Background: a powered walking aid is carried on a belt, and its frame presses on the small of the back through a stiff plastic panel. The wearer needs a cushion there.

- Panel: polypropylene, 1.2 mm thick and 240 mm wide, bent round the back. The frame's plate behind it is 93 mm wide and 46 mm high, with its middle at the datum. The panel reaches from 34 mm below to 22 mm above the datum, which is the middle of its four screws.
- Screws: at 10 mm each side and 12 mm above and below the datum, with button heads 5.7 mm across and 1.65 high on the wearer's side. They must stay reachable with the cushion in place.
- The belt's upper edge is 30 mm above the datum and must not cut into the back when the wearer leans.
- Push against the back: up to 250 N.
- Worn for five hours at a time, over a shirt, in sweat and rain.
- One per device, 3,000 devices a year.

Spread evenly over the panel, 250 N would be about 19 kPa. But the panel is too thin to spread it so; over the frame's plate alone, 93 by 46 mm, it is about 58 kPa, and I choose the foam for that. The edges would hurt too. So the pad is larger than everything hard behind it. It is about 250 mm wide, reaches 39 mm below the datum, past the panel's lower edge, and 67 mm above it, well over the belt's edge.

I cut it from mesh-faced sheet of firm closed-cell foam, 5 mm thick, on a steel-rule die. The foam must give by no more than half its thickness at 60 kPa; a soft padding foam would go flat and let the back down on the screw heads. The facing lets sweat out and takes the stitches that hold the pad to the panel. The sheet is flat when cut and follows the panel's bend when it is sewn on.

The top narrows to a broad curve with corners of 90 mm, so no corner digs in when the wearer leans; the lower corners have 24 mm. Four 8 mm holes let the screw heads and the key through. The heads then lie more than 3 mm below the surface, out of reach of the back until the foam is pressed by two thirds.

The model, in CadQuery:

```python
"""Lumbar pad, drawn in its place on the belt: z is up, and the wearer is toward -x.

The brief's datum is at y = 0, z = 456; there the pad's back lies on the panel at x = 140.3.
"""

import math
import cadquery as cq

HIP_HEIGHT = 304
PAD_THICK = 5
TONGUE_HEIGHT = 152
BELT_SCREWS = [(y, z) for y in (-10, 10) for z in (-12, 12)]
BELT_BACK = 143
BELT_THICK = 3
STIFFENER = (240, 56, 1.2)
BELT_STEPS = [44, (60, -30), 36, (85, -55), 48, (40, -22), 108, (30, -40), 15]  # from the middle of the back to the left tip
BELT_WAIST = 415

INSIDE = (BELT_THICK + PAD_THICK) / 2 + STIFFENER[2]  # from the belt's middle line to the pad's


def sin(degrees):
    return math.sin(math.radians(degrees))


def cos(degrees):
    return math.cos(math.radians(degrees))


def at(way, inward=0.0):
    """x and y so far along the pad's middle line from the middle of the back, moved toward the wearer."""
    x, y, h = BELT_BACK - INSIDE, 0.0, 90.0
    rest = abs(way)
    for step in BELT_STEPS:
        if isinstance(step, tuple):
            r = step[0] - INSIDE
            run = min(rest, r * math.radians(-step[1]))
            to = h + math.degrees(run / r)
            x, y, h = x + r * (sin(to) - sin(h)), y + r * (cos(h) - cos(to)), to
        else:
            run = min(rest, step)
            x, y = x + run * cos(h), y + run * sin(h)
        rest -= run
    return x - inward * sin(h), math.copysign(1, way) * (y + inward * cos(h))


def band(end, bottom, top):
    """The bent cloth before it is cut to its outline, reaching as far as end on both sides."""
    first = BELT_STEPS[0]
    second = first + (BELT_STEPS[1][0] - INSIDE) * math.radians(-BELT_STEPS[1][1])
    third = second + BELT_STEPS[2]
    marks = [-end, -third, -second, -first, first, second, third, end]

    profile = cq.Workplane("XY", origin=(0, 0, bottom)).moveTo(*at(-end, -PAD_THICK / 2))
    for inward, ways in ((-PAD_THICK / 2, marks), (PAD_THICK / 2, marks[::-1])):
        if inward > 0:
            profile = profile.lineTo(*at(end, inward))
        for i, (a, b) in enumerate(zip(ways, ways[1:])):
            # bends and straights take turns, with a bend at both ends
            if i % 2 == 0:
                profile = profile.threePointArc(at((a + b) / 2, inward), at(b, inward))
            else:
                profile = profile.lineTo(*at(b, inward))
    return profile.close().extrude(top - bottom)


def knife(edges):
    """The faces of the cut round it, square to the cloth."""
    faces, reach = [], PAD_THICK / 2 + 0.4
    for edge in edges:
        count = max(int(edge.Length() / 4), 4)
        flat = edge.positions([k / count for k in range(count + 1)])
        sides = [
            cq.Edge.makeSpline(
                [cq.Vector(*at(p.x, inward), p.y) for p in flat],
                parameters=list(range(count + 1)),
            )
            for inward in (reach, -reach)
        ]
        faces.append(cq.Face.makeRuledSurface(*sides))
    return cq.Shell.makeShell(faces)


# The flat outline: (way from the middle of the back, z)
right = [(122, BELT_WAIST + 2), (126, 496), (84, 523)]
corners = right + [(-x, z) for x, z in right[::-1]]
outline = (
    cq.Sketch()
    .polygon([*corners, corners[0]])
    .vertices("<Y")
    .fillet(24)
    .reset()
    .vertices("<X or >X")
    .fillet(30)
    .reset()
    .vertices(">Y")
    .fillet(90)
    .reset()
)

cloth = band(126 + 1, BELT_WAIST + 2 - 1, 523 + 1).val()
pieces = cloth.split(knife(outline.edges().vals())).Solids()
pad = cq.Workplane(obj=max(pieces, key=lambda piece: piece.Volume()))

screw_holes = (
    cq.Workplane("YZ", origin=(BELT_BACK, 0, HIP_HEIGHT + TONGUE_HEIGHT))
    .pushPoints(BELT_SCREWS)
    .circle(8 / 2)
    .extrude(-20)
)

result = pad.cut(screw_holes)
```
